A camera tilts by a small gearmotor that sits too far from the tilt axis for its pinion to reach. Bridge the gap with a gear.

The motor's pinion has 18 teeth and the camera's gear 36, both module 0.5, 20 degrees, 3.5 mm wide. Their axes are parallel and 39 mm apart. They run on a flat face, under a cover with 4.2 mm of height inside. The face can take a fixed pin anywhere between the two axes. The pinion turns at 36 rpm in both directions, and a clutch limits it to 0.2 N m. The room is greased and sealed. One per machine makes 60 a year.

Placed on the straight line between the two axes, one gear fills the gap if 18 + 2N + 36 = 2 x 39 / 0.5, so N = 51. As an idler it leaves the 2:1 ratio alone.

It is hobbed from brass C360, which cuts cleanly at this module and runs on a steel pin in grease without a bush. At the clutch's limit the tooth force is 0.2 / 0.0045 = 44 N. Both meshes together load the pin with at most 89 N, or 9.6 MPa over the 3 x 3.1 mm between the bore's chamfers, at a very low speed.

The bore is 3.1 mm for a 3 mm pin. The gear is 3.5 mm wide like its partners, so it fits under the cover with 0.7 mm to share above and below. It is a plain disc, 26.5 mm across the tips.

CAD program (CadQuery, mm):

```python
"""Tilt idler."""

import math
import cadquery as cq

HEAD_M = 0.5
TILT_IDLER = 51
HEAD_FACE = 3.5
HEAD_BACKLASH = 0.05
BORE = 3.1
EDGE = 0.2


def tip_d(m, count):
    return m * (count + 2)


def teeth(m, count, backlash):
    """The outline of a 20 degree involute gear with a tooth on +x."""
    pitch, base = m * count / 2, m * count / 2 * math.cos(math.radians(20))
    root, tip = pitch - 1.25 * m, pitch + m
    middle, step = (root + tip) / 2, 2 * math.pi / count

    def roll(r):
        a = math.acos(base / r)
        return math.tan(a) - a

    def half(r):
        return (math.pi * m / 2 - backlash) / (2 * pitch) + roll(pitch) - roll(r)

    def spot(r, a):
        return (r * math.cos(a), r * math.sin(a))

    outline = cq.Workplane("XY").moveTo(*spot(root, -half(root)))
    for a in (k * step for k in range(count)):
        outline = (
            outline
            .threePointArc(spot(middle, a - half(middle)), spot(tip, a - half(tip)))
            .threePointArc(spot(tip, a), spot(tip, a + half(tip)))
            .threePointArc(spot(middle, a + half(middle)), spot(root, a + half(root)))
            .threePointArc(spot(root, a + step / 2), spot(root, a + step - half(root)))
        )
    return outline.close()


def make_tilt_idler():
    outer, inner = tip_d(HEAD_M, TILT_IDLER) / 2, BORE / 2
    # The outer bevels run on past the tooth tips.
    blank = (
        cq.Workplane("XZ")
        .polyline([
            (inner + EDGE, 0),
            (outer - EDGE, 0),
            (outer + EDGE, 2 * EDGE),
            (outer + EDGE, HEAD_FACE - 2 * EDGE),
            (outer - EDGE, HEAD_FACE),
            (inner + EDGE, HEAD_FACE),
            (inner, HEAD_FACE - EDGE),
            (inner, EDGE),
        ])
        .close()
        .revolve(360, (0, 0, 0), (0, 1, 0))
    )
    return teeth(HEAD_M, TILT_IDLER, HEAD_BACKLASH).extrude(HEAD_FACE).intersect(blank)


result = make_tilt_idler()
```
